- Joins a winch's gearmotor to its spool shaft, end to end on one axis.
- Datum: the outer face of the winch's end plate, distances toward the motor.
- The spool shaft is 5.98 mm thick and ends at 7.6 mm. It has a flat 0.5 mm deep, centred at 4.5 mm.
- The motor's shaft has the same thickness and begins at 8.2 mm. Its flat is 7 mm long, centred at 11.7 mm.
- The motor's mounting plate stands at 16.1 mm, and neither plate may be touched.
- Sideways there is room to a radius of 10 mm; tools come in from the flats' side.
- Torque: 1.1 N m in service, 1.6 N m when the brake slips, both ways.
- The motor must come off for service. 40 a year.

There are only 16.1 mm between the plates, too little for a flexible coupling that grips two 6 mm shafts properly. A rigid sleeve fits, provided that both shafts share one line, so its bore is reamed to 6 mm right through in one pass.

It is 15 mm long and starts 0.65 mm from the end plate. Each shaft then enters by 7 mm or a little more, and about 0.5 mm stays free at the motor's side.

Two M4 set screws press on the flats, 3.8 and 11.2 mm from the sleeve's end. The flats stop the shafts from turning under the screws when the torque reverses, and loosening one screw frees the motor's shaft.

The outside is 14 mm, which gives the threads 4 mm of wall. A 4 mm long screw on its flat ends at a radius of 6.5 mm, so nothing sticks out of the turning sleeve. 6061-T6 is strong enough with that length of thread, and light.

The model, in build123d:

```python
"""Coupling. z = 0 is its end at the spool's side, 0.65 mm from the end plate's outer face; z runs toward the motor, and the screws come in from -Y."""

from build123d import *

journal_d = 6
coupling_l = 15
coupling_d = 14
coupling_screws = (3.8, 11.2)
coupling_screw_d = 4
on_base = (Align.CENTER, Align.CENTER, Align.MIN)


def sleeve(d, bore, length):
    with BuildPart() as piece:
        Cylinder(d / 2, length, align=on_base)
        chamfer(piece.edges().filter_by(GeomType.CIRCLE), 0.3)
        Hole(bore / 2)
    return piece.part


with BuildPart() as coupling:
    add(sleeve(coupling_d, journal_d, coupling_l))
    with Locations(*[Pos(0, 0, z) * Rot(90, 0, 0) for z in coupling_screws]):
        Cylinder(coupling_screw_d / 2, coupling_d, align=on_base, mode=Mode.SUBTRACT)

result = coupling.part
```
